- Covers a depth camera behind a robot's plastic nose; the camera measures with infrared light.
- Opening: 82 x 24 with fully round ends, in a flat wall 3 thick.
- Camera: 78 x 20, parallel to the wall and centred on the opening; its front lies 6 behind the wall's outer face.
- The window goes in from inside, and should be flush outside so that dust and cloths don't catch.
- A kick must not push it inward, and it must not fall out forwards.
- The lenses should not show.
- 600 a year.

The camera decides the material: dark acrylic that lets infrared through hides the lenses and still lets them work. At 600 a year I rout it from sheet, with a rebate first and then the outline, so it needs no mould.

It is a stepped plate. The front part is 81.7 x 23.7 mm, which leaves 0.15 mm all round in the opening. It is 3.1 mm deep, so the face comes flush and 0.1 mm remains behind the wall for adhesive.

Behind it a flange, 88 x 30 x 1.9 mm, laps the wall by 3 mm on every side. It can't pass the opening, so the window can't fall out forwards. Against a kick the bonded lap has to hold, and I give it the whole edge to do so.

The total depth is 5.0 mm, the full thickness of the sheet, which leaves 1.0 mm to the camera. With a flange of 1.5 mm, 0.4 mm would have to be milled off the sheet, and that would dull a face that the camera looks through. Both ends are full rounds, as in the opening, so a router follows them in one pass and no sharp corner in the outline starts a crack. Acrylic can also crack from a sharp inner corner, so the rebate's has a radius of 0.3 mm, which still clears the opening's edge.

The part in build123d (millimetres):

```python
"""Nose window. Its face is z = 0; its flange is bonded behind the wall."""

from build123d import *

SEAM = 0.3
NOSE_T = 3
WINDOW = (82, 24)
WINDOW_LAP = 3
WINDOW_FLANGE = 1.9  # makes up the sheet's full 5, so that neither face is milled
REBATE_R = 0.3

with BuildPart() as window:
    with BuildSketch():
        SlotOverall(WINDOW[0] - SEAM, WINDOW[1] - SEAM)
    extrude(amount=-NOSE_T - 0.1)
    with BuildSketch(Plane.XY.offset(-NOSE_T - 0.1)):
        SlotOverall(WINDOW[0] + 2 * WINDOW_LAP, WINDOW[1] + 2 * WINDOW_LAP)
    extrude(amount=-WINDOW_FLANGE)
    lap = window.faces().filter_by(Axis.Z).sort_by(Axis.Z)[1]
    fillet(lap.inner_wires()[0].edges(), REBATE_R)  # acrylic cracks from a sharp inner corner

result = window.part
```
